Small fingers turn this grip to clamp a felt pen in a drawing toy. It belongs on a standard M3 x 12 hexagon screw: head 5.5 across flats and 2.0 high. Take the underside of the head as z 0, with the thread toward -z.

The pen clamp's flat face, 11 mm wide and 9.4 mm high, lies square to the screw. With the thinnest pen it comes as near as z -2.6, and the grip must not touch it. Nothing else is close.

The clamp is thin-walled, so the grip should invite finger-tight turning and no more. It must never slip on the head or come off, since a loose piece this small is a hazard to a child. Indoor use, one per toy, 30,000 toys a year.

Never coming off rules out a pressed or glued grip, so the knob is moulded in ABS round the screw's head. The hexagon carries the torque. A 1.1 mm skin under the head locks it in along the axis, and 1.5 mm covers it on top.

That holds the knob on its screw, but not the screw in the toy. It runs in a plain M3 nut in the clamp, and from the thinnest pen 7.8 mm of travel, about 16 turns, would let a child take out knob and screw as one loose small piece. So once the screw is through the nut, and before the pen goes in, the last 1 mm of its thread is squeezed to 3.2 mm across, so that it can't pass back through the nut. The tool reaches it through the clamp's empty bore, and the squeezed end still enters the clamp's 3.3 mm screw hole. With a nut 2.4 mm thick, 7.8 - 2.4 - 1 = 4.4 mm of travel remains; from the thinnest pen, 6 mm, to the thickest, 10 mm, the clamp needs 4 mm. The knob is then wound back to this stop, which checks the squeeze and makes room for the pen.

With the thinnest pen, the skin still leaves 2.6 - 1.1 = 1.5 mm to the clamp's face.

The knob is about 11 mm across and 4.6 mm thick. That is enough for two fingertips, and the small diameter limits the torque that a child can put into the thin clamp. About 1.9 mm of plastic remains between the hexagon's corners and the flutes.

Twenty shallow flutes give grip. They run straight along the axis, so both mould halves draw off without a slide. The edges are well rounded, and the side is fullest at half height.

The model, in CadQuery:

```python
"""Clamp knob. Moulded round the head of its screw; z = 0 is the head's underside."""

import math

import cadquery as cq

NUT_AF = 5.5
THUMB_D, THUMB_L, THUMB_HEAD_T = 3.0, 12.0, 2.0  # ISO 4017 M3x12
KNOB_D, KNOB_T, KNOB_SKIN, KNOB_FLUTES = 11.0, 4.6, 1.1, 20


def outline(points):
    """A closed sketch through (u, v) or (u, v, corner radius)."""
    corners = [p[:2] for p in points]
    sketch = cq.Sketch().polygon(corners + corners[:1])
    for u, v, r in (p for p in points if len(p) == 3):
        sketch = sketch.reset().vertices(cq.selectors.NearestToPointSelector((u, v, 0))).fillet(r)
    return sketch.reset()


def make_thumbscrew():
    """As it lies in the mould; its end is squeezed later, once it is through the clamp's nut."""
    head = cq.Workplane("XY").polygon(6, NUT_AF / math.cos(math.pi / 6)).extrude(THUMB_HEAD_T)
    shank = cq.Workplane("XY").circle(THUMB_D / 2).extrude(-THUMB_L).faces("<Z").chamfer(0.36)
    return head.union(shank)


r, low, high = KNOB_D / 2, -KNOB_SKIN, KNOB_T - KNOB_SKIN
profile = outline([(0, low), (r - 0.5, low, 1.2), (r + 0.1, low + KNOB_T / 2, 3), (r - 1.0, high, 1.6), (0, high)])
flutes = (
    cq.Workplane("XY")
    .polarArray(r + 0.05, 180 / KNOB_FLUTES, 360, KNOB_FLUTES)
    .circle(0.5)
    .extrude(1.5 * KNOB_T, both=True)
)
knob = (
    cq.Workplane("XZ")
    .placeSketch(profile)
    .revolve(360, (0, 0, 0), (0, 1, 0))
    .cut(flutes)
    .cut(make_thumbscrew())
)

result = knob
```
